Needed: the sliding jaw of a machine vise, 5,000 a year, for use in chips and coolant. X runs forward from its back face, Z up from the ways it slides on.

- It is 100 mm wide and is guided by a 40 mm channel between the ways, with 6 mm of free depth.
- A nut below pushes it through a hook, 39.85 wide, that rises to Z 22. The hook's back is upright at X 28.8; its front leans forward 27 degrees from upright and passes X 67, Z 11. At the root, a 7.5 mm radius joins this front to the nut's top at Z -7.
- Between hook and jaw lies a half ball of 16 mm, centred on that point. It gives 30 kN forward and 11 kN down.
- Opening, the hook's back must take the jaw along, with adjustable lost motion of about 0.3 mm.
- A plate, 100 x 32, goes on the front at X 91 or on the back, with M8 screws at Z 16, Y ±29. Work may press on its top edge.
- The jaw must swing at least 0.5 mm in 100 to meet sawn work.

The jaw must stay flat on the ways with work at Z 32. Taken about the tail, the pull-down gives 11 x 67 = 737 N m and the work lifts with at most 30 x 21 = 630, so the 91 mm length is enough.

It is grey iron, cast round a core that leaves a pocket 44 mm wide for the hook. The front wall carries the grip: 16 mm of iron stand ahead of the ball's seat, and the pocket's front corners have 4 mm radii. The seat runs out toward the pocket's mouth so that a ball mill can reach it.

Two tongues, 5 mm deep, guide the jaw. The front one is 39.8 wide and the rear one 39, which allows a swing of 0.65 mm in 100.

A tapped hole through the 19.5 mm back wall takes a long M8 set screw that meets the hook, and a short one to lock it. Both ends are tapped for the plate, and the 29 mm height leaves it a 3 mm lip.

The model, in CadQuery:

```python
"""Movable jaw."""

from math import cos, radians, sin, tan
import cadquery as cq

jaw_w = 100
channel_w = 40
jaw_h = 29
moving_l = 91
jaw_edge = 0.4
plate_h = 32
plate_screw_y = 29
m8_thread = 16
m8_hole = 20
tongue_h, front_play, rear_play = 5, 0.2, 1  # the tongue lets the jaw swing 0.65 in 100 to meet sawn work
flank_x = 76  # behind this the front tongue narrows at 45 degrees, away from the pocket's corners
pocket_x, pocket_w, pocket_h, pocket_gap, pocket_flare = 19.5, 44, 24, 2.5, 5  # from the movable jaw's back
pocket_r, knee_z, knee_r = 4, 2, 10  # the pocket's front corners carry the grip, and are round right through its mouth
segment_d, segment_x, segment_z, ramp_angle, seat_angle = 16, 67, 11, 27, 30
set_z = 13
ramp = tan(radians(ramp_angle))


def m8_tapped(thread=m8_thread, depth=m8_hole):
    """A blind hole down from the origin, with the drill's point."""
    d = 6.8
    return (
        cq.Workplane("XZ")
        .polyline([(0, 0), (4, 0), (4, -thread), (d / 2, -thread), (d / 2, -depth), (0, -depth - 0.3 * d)])
        .close()
        .revolve(360, (0, 0, 0), (0, 1, 0))
    )


def plate_holes(length):
    """Where a plate is screwed on, at either end of a jaw."""
    return [cq.Location((x, y, plate_h / 2), (0, way, 0)) for x, way in ((0, -90), (length, 90)) for y in (plate_screw_y, -plate_screw_y)]


def jaw_pocket():
    """The cored room for the hook; its front wall leans with the ramp, and flares clear of the hook's root."""
    def front(z):
        return segment_x + pocket_gap / cos(radians(ramp_angle)) + (z - segment_z) * ramp

    return (
        cq.Workplane("XZ", origin=(0, pocket_w / 2, 0))
        .polyline([(pocket_x, -2 * tongue_h), (front(knee_z) + pocket_flare, -2 * tongue_h), (front(knee_z), knee_z),
                   (front(pocket_h), pocket_h), (pocket_x, pocket_h)])
        .close()
        .extrude(pocket_w)
        .edges(cq.selectors.NearestToPointSelector((front(knee_z), 0, knee_z)))
        .fillet(knee_r)
        .edges()
        .filter(lambda e: abs(e.Center().y) > pocket_w / 4 and e.Center().x > front(knee_z))
        .fillet(pocket_r)
        .edges(">Z or |Z")
        .fillet(2)
    )


jaw = (
    cq.Workplane("XY")
    .box(moving_l, jaw_w, jaw_h, centered=(False, True, False))
    .faces(">Z")
    .edges()
    .chamfer(jaw_edge)
)
rear_tongue = cq.Workplane("XY", origin=(0, 0, -tongue_h)).box(
    pocket_x, channel_w - rear_play, tongue_h, centered=(False, True, False)
)
side = (channel_w - front_play) / 2
front_tongue = (
    cq.Workplane("XY")
    .polyline([(flank_x - side, 0), (flank_x, -side), (moving_l, -side), (moving_l, side), (flank_x, side)])
    .close()
    .extrude(-tongue_h)
)
jaw = jaw.union(rear_tongue).union(front_tongue).cut(jaw_pocket())

# The segment's seat, open toward the pocket's mouth
seat = cq.Plane(
    origin=(segment_x, 0, segment_z),
    xDir=(0, 1, 0),
    normal=(cos(radians(seat_angle)), 0, sin(radians(seat_angle))),
)
jaw = jaw.cut(cq.Workplane(seat).sphere(segment_d / 2))
jaw = jaw.cut(cq.Workplane(seat).circle(segment_d / 2).extrude(-20))

for location in plate_holes(moving_l):
    jaw = jaw.cut(cq.Workplane(obj=m8_tapped().val().moved(location)))

jaw = jaw.cut(cq.Workplane("YZ", origin=(0, 0, set_z)).circle(4).extrude(pocket_x))

result = jaw
```
